A robot's shoulder fork has a floor between two upright cheeks. Cables and screw heads lie open there and need a cover that also looks finished. The datum is the turning axis at floor level, with x forward and y left.

- Cheeks: inner faces at y ±74, running into the floor with a 28 mm radius. They are left as cast, each to within 1.5 mm.
- The fork's foot is round, 216 mm across.
- Twelve M5 screw heads on a 72 mm circle stand 3 mm above the floor.
- Cables rise at the centre and leave through the left cheek, by a window at x ±14, from 5 to 37 mm high.
- M3 threads in the floor at (40, −29), (40, 29) and (−58, 0).
- The arm swinging above leaves 45 mm over the floor as far forward as x = 70. From there its room falls to about 15 mm at the foot's front edge, with the arm down at its stop.
- Loads: a hand or a dropped part. 150 a year, indoors.

The cheeks already close both sides, so the cover needs only a roof with sloping front and rear. It is sintered in PA12 with 3 mm walls and painted; 150 a year does not repay a mould.

The roof stands 43 mm above the floor, inside the 45 mm that the arm leaves, with 40 mm of room beneath for the cables to turn toward their window. Front and rear slope down to the floor, and the plan is trimmed to a 212 mm circle, 2 mm inside the foot's edge.

Its sides stop 2 mm short of the cheeks, which leaves the cover 144 mm wide, and its lower corners follow the 28 mm radius so that it sits down fully. A cheek's cast face can stand 1.5 mm further in: a gap of 0.5 mm would be overrun by 1 mm and the cover would jam, while 2 mm still leaves 0.5 mm. Three posts, 10 mm thick, stand over the threads. Each has a 6 mm well, so the M3 head clamps 4 mm of nylon near the floor and the roof is not pulled down.

CAD program (build123d, mm):

```python
"""Saddle cover, built about the turning axis with x forward and y left. The fork's floor lies at z = 223, not at 0."""

import math
from collections import namedtuple
from functools import cache
from build123d import *

AHEAD = (1, 0, 0)
LEFT = (0, 1, 0)
RIGHT = (0, -1, 0)
WALL = 3  # of the cover
LEAD_IN = 0.5  # chamfer of bores and spigots
PITCH = {3: 0.5, 4: 0.7, 5: 0.8, 6: 1, 8: 1.25, 10: 1.5}
CLEAR = {3: 3.4, 4: 4.5, 5: 5.5, 6: 6.6, 8: 9}


def raised(places, by):
    return [at * Pos(0, 0, by) for at in places]


def outline(corners, plane=Plane.XY):
    """A face through corners (u, v) or (u, v, radius)."""
    wire = Wire.make_polygon([(c[0], c[1], 0) for c in corners])
    face = Face(wire)
    for u, v, radius in (c for c in corners if len(c) > 2):
        face = face.fillet_2d(radius, [min(face.vertices(), key=lambda p: math.hypot(p.X - u, p.Y - v))])
    return plane * face


def slab(face, start, end, way):
    """The face drawn out along way, from start to end."""
    return Solid.extrude(face.moved(Location(Vector(way) * start)), Vector(way) * (end - start))


def spun(corners, place=Location()):
    """A solid of revolution about z, through corners (r, z) or (r, z, radius)."""
    return place * Solid.revolve(outline(corners, Plane.XZ), 360, Axis.Z)


def rod(d, start, end, place=Location()):
    return place * Solid.make_cylinder(d / 2, end - start, Plane.XY.offset(start))


Holes = namedtuple("Holes", "kind d depth places above mouth", defaults=[0, 0])


def hole_profile(h):
    r = h.d / 2
    mouth = [(r + h.mouth, 0), (r, -h.mouth)] if h.mouth else [(r, h.above)]
    if h.kind == "tap":
        core = r - PITCH[h.d] / 2
        return [*mouth, (r, -h.depth), (core, -h.depth), (core, -h.depth - 3 * PITCH[h.d]), (0, -h.depth - 3 * PITCH[h.d])]
    if h.kind == "bore":
        return [(r + LEAD_IN, 0), (r, -LEAD_IN), (r, -h.depth), (0, -h.depth)]
    if h.kind == "sink":
        cone = 1.12 * round(h.d - 0.4) + 0.1
        return [(cone, h.above + 0.01), (cone, 0), (r, r - cone), (r, -h.depth), (0, -h.depth)]
    return [*mouth, (r, -h.depth), (0, -h.depth)]


def drill(*rows):
    """Cuts rows of holes from the part that is being built."""
    for h in rows:
        side = hole_profile(h)
        cutter = spun([(0, side[0][1]), *side])
        add([at * cutter for at in h.places], mode=Mode.SUBTRACT)


SIDE = Plane(origin=(0, 0, 0), x_dir=AHEAD, z_dir=RIGHT)  # a link seen from its right: u forward, v up
FORK_D = 216
FORK_FLOOR = 223
FORK_BLEND = 28
CHEEK_IN = 74
SADDLE_LINE = [(68, FORK_FLOOR - 4), (28, 266, 25), (-44, 266, 40), (-102, FORK_FLOOR - 4)]
SADDLE_SCREWS = [Pos(x, y, FORK_FLOOR) for x, y in ((40, -29), (-58, 0), (40, 29))]


def fork_gap(lift=0):
    """The room between the cheeks."""
    half = CHEEK_IN - lift
    return slab(outline([(-half, FORK_FLOOR, FORK_BLEND), (half, FORK_FLOOR, FORK_BLEND), (half, 500), (-half, 500)], Plane.YZ), -200, 200, AHEAD)


def screw_wells(places, well, floor=4, play=0):
    """Sunk seats for M3 cap screws in a cover; a long printed one needs more play."""
    return [Holes("drill", CLEAR[3] + play, 0.5, places, floor + 1), Holes("spot", 6 + play, 0.01, raised(places, floor + 0.01), well)]


@cache
def make_saddle():
    line = outline(SADDLE_LINE, SIDE)
    room = Face(line.outer_wire().offset_2d(-WALL, kind=Kind.INTERSECTION))
    with BuildPart() as saddle:
        add(slab(line, -80, 80, LEFT) & rod(FORK_D - 4, 200, 300))
        add((slab(room, -90, 90, LEFT) & rod(FORK_D - 4 - 2 * WALL, 200, 300)).cut(*(rod(10, -5, 60, at) for at in SADDLE_SCREWS)), mode=Mode.SUBTRACT)
        add(fork_gap(2), mode=Mode.INTERSECT)  # the cheeks are cast to within 1.5
        drill(*screw_wells(SADDLE_SCREWS, 50))
    return saddle.part


result = make_saddle()
```
